Job: close the underside of a drone's outer wing panel, whose foam core is hollowed from below. Datum: x outward from the panel's inner joint, y ahead of the main spar.
- Core openings to cover: spar channel 22 wide at y 0, out to x 671; bays between x 20 and 740, y −110 and 36, the largest 136 × 48 mm; round x 225 they join to 92 mm.
- The underside is flat behind y 47; ahead of that it curves up.
- Aileron hinge plates reach forward to y −117.7.
- The panel starts at x 8 and ends at x 807.
- A servo frame, 41.5 × 62 mm, and the room outboard of it for the servo's arm and a hex key must stay open: together 72 × 62 mm, centred at x 287, y −53 and turned 2°.
- On the left wing only, a 2.5 mm probe lead passes at x 200, y −46.
- Air load: 550 Pa at 3 g.
- Glass cloth is laid over it afterwards.
- 100 a year, for left and right wings.

Where the bays join, over 92 mm, a 1 mm sheet sees only 0.00055 × 92² / 8 × 6 = 3.5 MPa. I therefore take 1 mm plywood, cut by laser; it bonds to foam and glass and adds little weight.

The sheet runs from x 8 to 751.8 and from y −115.8 to 43.8. It lies flush in a recess in the core, 1 mm deep and 0.2 mm larger at the front, rear and outer edges. The front edge stays on the flat part, so the sheet needs no forming. The rear edge stops short of the hinge plates. The outer end passes the last bay by 12 mm, and R12 corners there avoid a sharp end under the cloth.

The servo opening is 72.5 × 63 mm, turned 2° with its frame. A 6 mm hole passes the probe's lead. The sheet has no top or bottom, so turned over it fits the other wing. The right wing doesn't need the hole, and the cloth covers it.

CAD program (FreeCAD, mm):

```python
"""Wing skin. Closes the outer panel under its spar"""

import math
import FreeCAD as App
import Part
from FreeCAD import Vector

VENEER = 1
BREAK_HALF = 8
SKIN_Y = (-116, 44)
SKIN_END = 752
SKIN_R = 12
CONDUIT_Y = -46
PITOT_X = 200
PITOT_D = 6
AILERON_AT = (312, -147, 6)
AILERON_SWEEP = 2
PUSHROD = 85
SERVO_W = 20
CRADLE_X, CRADLE_Y, CRADLE_R, POCKET_END = -58, (-21, 41), 5, 14  # the pocket leaves room for a hex key
AILERON_RISE = 5
AILERON_HORN = 0


def servo_frame(hinge, horn, rise):
    return hinge * App.Placement(Vector(horn, math.sqrt(PUSHROD ** 2 - rise ** 2), rise), App.Rotation())


AILERON = App.Placement(Vector(*AILERON_AT), App.Rotation(Vector(0, 0, 1), AILERON_SWEEP))
AILERON_SERVO = servo_frame(AILERON, AILERON_HORN, AILERON_RISE)


def servo_pocket(servo, play, depth):
    """From the pocket's floor; the pocket opens toward -z."""
    pocket = Part.makeBox(
        POCKET_END - CRADLE_X + play,
        CRADLE_Y[1] - CRADLE_Y[0] + 2 * play,
        depth,
        Vector(CRADLE_X - play, CRADLE_Y[0] - play, SERVO_W / 2 - depth),
    )
    corners = [e for e in pocket.Edges if e.BoundBox.ZLength > depth / 2]
    return pocket.makeFillet(CRADLE_R, corners).transformed(servo.toMatrix())


skin = Part.makeBox(
    SKIN_END - 0.2 - BREAK_HALF,
    SKIN_Y[1] - SKIN_Y[0] - 0.4,
    VENEER,
    Vector(BREAK_HALF, SKIN_Y[0] + 0.2, -VENEER / 2),
)
tip_corners = [e for e in skin.Edges if e.BoundBox.ZLength > VENEER / 2 and e.CenterOfMass.x > SKIN_END - 1]
skin = skin.makeFillet(SKIN_R, tip_corners)
skin = skin.cut(servo_pocket(AILERON_SERVO, play=0.5, depth=40))
skin = skin.cut(Part.makeCylinder(PITOT_D / 2, VENEER + 2, Vector(PITOT_X, CONDUIT_Y, -VENEER / 2 - 1)))

result = skin
Part.show(result)
```
